- Closes a drone's rear motor pod from below and carries its folding leg.
- Datum: rotor axis at the arm's underside; x outward along the arm, z up.
- Pod: rim at z −2.8, 20.6 mm inside. Bosses for 1.4 mm screws at (0, ±7.7), z −2.8. The motor seat's underside is at z 4.8; four motor screws' heads, 1.5 deep with 5 mm washers, hang under it at (±4.24, ±4.24), and the motor's leads come through it at x −9.1 to −5.4. A notch in the rim's outer side, 10.4 wide up to z 0.2 and 6.1 wide from there to z 2.55, makes room for the leg and its bearing. On the inner side the arm's two walls run into the rim, level with it from x −11.5.
- Leg: turns on a 2 × 10 mm steel pin across the arm at x 9, z −2. Its knuckle is 5.6 wide, with a ridge at radius 4.25. The leg is 9.6 wide and swings 90° inward; folded, its upper face lies at z 0.
- The pod's rim shuts the pin in endways.
- The leg must stay put when down and when folded, and let go at 2 to 3 N at the foot, 44 mm from the pin.
- Landing: 10 N sideways at the foot.
- 60,000 a year; outdoors.

The leg needs a stiff bearing and a spring that holds it twice. Glass-filled nylon does both in one moulding, so no separate spring is fitted.

Two cheeks, each 2.1 mm thick, stand on either side of the knuckle with 0.1 mm of play and carry the pin. A sideways 10 N at the foot is a moment of about 0.44 N·m, or 56 N up on one cheek and down on the other, with 7.9 mm between their centres. Posts above them reach the motor seat and take the upward force; the screws hold the cap against the other.

A tongue, 3.8 mm wide and tapering from 2 to 1.1 mm, drops its nose behind the knuckle's ridge at both ends of the swing. Lifting it takes about 14 N, which is 2.5 N at the foot, once the nylon has taken up its usual moisture and has about 6,000 MPa. Dry from the mould it has about 9,500 MPa, and the leg lets go only at about 4 N, over the 3 N allowed; so the caps must be conditioned in moist air before they are fitted. At the tongue's root 14 N makes 14 × 11.5 × 6 / (3.8 × 2²) = 64 MPa. Lifting puts the corner under the root in tension. A sharp corner would at least double the stress there, to some 130 MPa, and moist nylon with 30% glass breaks at about 110. So this corner has a 0.6 mm radius, formed by the slide's edge, which keeps the peak to about 64 × 1.4 = 90 MPa.

A channel 10.2 mm wide takes the folded leg. One mould slide forms the pin's eyes and the space under the tongue.

The model, in FreeCAD:

```python
"""Pod cap."""

import math
import FreeCAD as App
import Part
from FreeCAD import Vector

THIN = 1.1
DRAFT = 0.8
SMALL = 1.4  # thread-forming screws
SLIP = 0.15  # a plain steel pin in a cored hole, shut in at both ends
CLEAR = {SMALL: 1.6}
POD_LOW = -2.8
SEAT = 6.2
SEAT_T = 1.4
CAP_R, CAP_SCREW_Y = 10.1, 7.7
LEG_PIN = (9, -2)
LEG_PIN_D = 2
LEG_PIN_L = 10
KNUCKLE_W, KNUCKLE_PLAY, EYE_R, CAP_CHANNEL = 5.6, 0.1, 2.1, 5.1  # its knuckle turns between two cheeks of the cap
TONGUE_ROOT, TONGUE_W, TONGUE_Z, TONGUE_T = -2.8, 3.8, 2.3, (2, 1.1)
TONGUE_R = 0.6  # in the corner under the tongue's root, which lifting puts in tension
CATCH_X, CATCH_Z, CATCH_TIP, RIDGE_R = 8.7, 1.55, 0.6, 4.25  # the nose's flanks stand at 45 degrees
BRIDGE_END = LEG_PIN[0] - RIDGE_R - 0.45


def tan(degrees):
    return math.tan(math.radians(degrees))


def rect(a0, a1, b0, b1):
    return [(a0, b0), (a1, b0), (a1, b1), (a0, b1)]


def ruled(levels):
    """A straight loft through (level, outline) rows, whose flat sides are true planes."""
    rings = [[Vector(x, y, level) for x, y in points] for level, points in levels]
    outlines = [rings[0], rings[-1]]
    for low, high in zip(rings, rings[1:]):
        for a, b, c, d in zip(low, low[1:] + low[:1], high[1:] + high[:1], high):
            outlines.append([a, b, c, d])
    faces = [Part.Face(Part.makePolygon(ring + ring[:1])) for ring in outlines]
    return Part.Solid(Part.Shell(faces))


def prism(a0, a1, b0, b1, start, end, draft=DRAFT):
    """The rectangle at start, narrowing by the draft toward end."""
    by = abs(end - start) * tan(draft)
    return ruled([(start, rect(a0, a1, b0, b1)), (end, rect(a0 + by, a1 - by, b0 + by, b1 - by))])


CAP_SCREWS = [(0, CAP_SCREW_Y), (0, -CAP_SCREW_Y)]


def catch_flank(way, z):
    """A point of the catch's inner (-1) or outer (1) flank."""
    return (CATCH_X + way * (CATCH_TIP / 2 + z - CATCH_Z), z)


low, (px, pz), seat = POD_LOW - 2.4, LEG_PIN, SEAT - SEAT_T
inner, outer, wall = KNUCKLE_W / 2 + KNUCKLE_PLAY, LEG_PIN_L / 2, CAP_CHANNEL + THIN
clear, tip = BRIDGE_END, catch_flank(1, TONGUE_Z)[0]
tongue = [(TONGUE_ROOT + TONGUE_R, TONGUE_Z), catch_flank(-1, TONGUE_Z), catch_flank(-1, CATCH_Z), catch_flank(1, CATCH_Z), (tip, TONGUE_Z),
          (tip - 0.05, TONGUE_Z + TONGUE_T[1]), (TONGUE_ROOT, TONGUE_Z + TONGUE_T[0]), (-4.6, TONGUE_Z + TONGUE_T[0]), (-8.5, TONGUE_Z),
          (-8.6, THIN), (TONGUE_ROOT, THIN), (TONGUE_ROOT, TONGUE_Z - TONGUE_R)]

cap = Part.makeCylinder(CAP_R, POD_LOW - low, Vector(0, 0, low))
toes = prism(-12.2, -6, -7.4, 7.4, POD_LOW, POD_LOW - THIN)  # two toes bear on the arm's walls
cap = cap.fuse(toes).removeSplitter()

# A bridge over the channel in which the folded leg lies, thickened under the tongue's root
bridge = []
for end, top in ((7.9, THIN), (TONGUE_ROOT, TONGUE_Z)):
    h = top - POD_LOW
    cone = Part.makeCone(CAP_R, CAP_R - h * tan(DRAFT), h, Vector(0, 0, POD_LOW))
    bridge.append(cone.common(prism(-12, end, -wall, wall, POD_LOW, top)))
cap = cap.multiFuse(bridge).removeSplitter()
cap = cap.cut(prism(-13, 13, -CAP_CHANNEL, CAP_CHANNEL, low, 0))
cap = cap.cut(Part.makeBox(13 - clear, 2 * inner, THIN + 0.2, Vector(clear, -inner, -0.1)))

y = -TONGUE_W / 2
points = [Vector(x, y, z) for x, z in tongue]
middle = Vector(TONGUE_ROOT + TONGUE_R * (1 - math.sqrt(0.5)), y, TONGUE_Z - TONGUE_R * (1 - math.sqrt(0.5)))
corner = Part.Arc(points[-1], middle, points[0]).toShape()
profile = Part.Wire(Part.makePolygon(points).Edges + [corner])
cap = cap.fuse(Part.Face(profile).extrude(Vector(0, TONGUE_W, 0))).removeSplitter()

# The eye's circle comes out through the cheek's sloping side, its top and its post
slope = 2 * EYE_R * (EYE_R - 1) / ((EYE_R - 1) ** 2 + pz ** 2)
side_x, side_z = px + EYE_R - slope * (EYE_R - 1), pz - slope * pz
top_x = px + math.sqrt(EYE_R ** 2 - pz ** 2)
post_z = pz + math.sqrt(EYE_R ** 2 - 0.4 ** 2)

for side in (1, -1):  # the cheeks, whose posts carry the leg's load up to the motor seat
    y = min(side * inner, side * outer)
    eye = Part.Arc(Vector(px - EYE_R, y, pz), Vector(px, y, pz - EYE_R), Vector(side_x, y, side_z)).toShape()
    shoulder = Part.makePolygon([Vector(side_x, y, side_z), Vector(px + 1, y, 0), Vector(top_x, y, 0)])
    crown = Part.Arc(Vector(top_x, y, 0), Vector(px, y, pz + EYE_R), Vector(px - 0.4, y, post_z)).toShape()
    back = Part.makePolygon([Vector(px - 0.4, y, post_z), Vector(px - 0.4, y, THIN), Vector(px - EYE_R, y, THIN), Vector(px - EYE_R, y, pz)])
    profile = Part.Wire([eye] + shoulder.Edges + [crown] + back.Edges)
    cheek = Part.Face(profile).extrude(Vector(0, outer - inner, 0))

    y = min(side * (outer - 0.2), side * (wall - 0.2))
    web = Part.makeBox(7.85 - (px - EYE_R), wall - outer, THIN - 0.1 - (POD_LOW + 0.8), Vector(px - EYE_R, y, POD_LOW + 0.8))
    post = ruled([(z, rect(x, px - 0.4 - less, side * (inner + less), side * (outer - less)))
                  for z, x, less in ((THIN - 0.1, clear + 0.2, 0.01), (3, 6.5, 0.04), (seat, 6.9, 0.07))])
    for part in (cheek, web, post):
        cap = cap.fuse(part).removeSplitter()

cap = cap.cut(Part.makeCylinder((LEG_PIN_D + SLIP) / 2, 3 * outer + 0.05, Vector(px, -outer - 0.05, pz), Vector(0, 1, 0)))
for x, y in CAP_SCREWS:
    cap = cap.cut(Part.makeCylinder(2.9 / 2, POD_LOW - THIN - low, Vector(x, y, low)))
    cap = cap.cut(Part.makeCylinder(CLEAR[SMALL] / 2, POD_LOW - low, Vector(x, y, low)))

result = cap.removeSplitter()
Part.show(result)
```
